- Job: the pinion on the gear motor that opens a delivery robot's door. It turns 90 degrees of door travel in 2.5 s, a few dozen times a day.
- Motor shaft: 5.97 mm across, with a flat 2.5 mm from its axis. It ends 20 mm above the motor's face, and the lowest 4 mm are taken up by the mounting. The heads of the motor's two M3 screws, 5.7 mm across and 11 mm from the shaft's axis, rise to 4.65 mm above that face.
- Mating gear: 32 teeth, module 1, 20 degree pressure angle, in steel. Its teeth lie 13 to 20 mm above the motor's face, and the axes are 28 mm apart.
- Friction washers 28 mm across lie directly under and over that gear, and a hub of the same size fills the space below.
- Torque: 2 N m at most, both ways.
- The pinion must come off for a motor change.
- Each robot has two doors; 4,000 pinions a year.

The axes leave a pitch radius of 28 − 16 = 12 mm, hence 24 teeth of module 1. The tip circle is 26 mm across, which clears the 28 mm washers by 1 mm.

The teeth must sit at the top of the shaft, and the space below them is free but for the motor's screw heads. It becomes a hub, 14 mm across and 9 high, with an M3 set screw that bears on the shaft's flat. A screw lets the pinion come off, which a press fit wouldn't. The hub stays 7 mm clear of the slip hub beside it, and 11 − 2.85 − 7 = 1.15 mm clear of the screw heads.

I turn the blank from C45 steel, hob the teeth 7 mm wide and blacken it. The teeth are thinned by 0.08 mm for backlash. The tooth force is 2 N m / 12 mm = 167 N. With a form factor of 0.34 the root stress is 167 / (7 × 0.34) = 70 MPa, so the teeth need no hardening.

The part in CadQuery (millimetres):

```python
"""Door pinion. z = 0 is the hub's foot, 4 mm above the motor's face."""

import math
import cadquery as cq

MODULE = 1
PINION_TEETH = 24
BACKLASH = 0.08
HUB = 9
FACE = 7
PINION = (PINION_TEETH, 6, 14, 3)


def spur(teeth, bore, hub_d=0, set_screw=0):
    """An involute gear of 20 degrees: a plain ring, or on a hub with a set screw."""
    pitch = MODULE * teeth / 2
    base, root, tip = pitch * math.cos(math.radians(20)), pitch - 1.25 * MODULE, pitch + MODULE

    def involute(r):
        angle = math.acos(min(base / r, 1))
        return math.tan(angle) - angle

    def flank(r, tooth, side):
        angle = 2 * math.pi * tooth / teeth + side * ((math.pi * MODULE / 2 - BACKLASH) / (2 * pitch) + involute(pitch) - involute(r))
        return r * math.cos(angle), r * math.sin(angle)

    radii = [base + (tip - base) * k / 4 for k in range(5)]
    profile = cq.Workplane("XY", origin=(0, 0, HUB)).moveTo(*flank(root, 0, -1))
    for k in range(teeth):
        profile = (
            profile.lineTo(*flank(base, k, -1))
            .spline([flank(r, k, -1) for r in radii[1:]], includeCurrent=True)
            .threePointArc(flank(tip, k, 0), flank(tip, k, 1))
            .spline([flank(r, k, 1) for r in radii[-2::-1]], includeCurrent=True)
            .lineTo(*flank(root, k, 1))
            .threePointArc(flank(root, k + 0.5, 0), flank(root, k + 1, -1))
        )
    gear = profile.close().extrude(FACE)
    if hub_d:
        hub = cq.Workplane("XY").circle(hub_d / 2).extrude(HUB)
        screw = cq.Workplane("YZ", origin=(0, 0, HUB / 2)).circle(set_screw / 2).extrude(hub_d)
        gear = gear.union(hub).cut(screw)
    return gear.cut(cq.Workplane("XY").circle(bore / 2).extrude(HUB + FACE))  # H7


result = spur(*PINION)
```
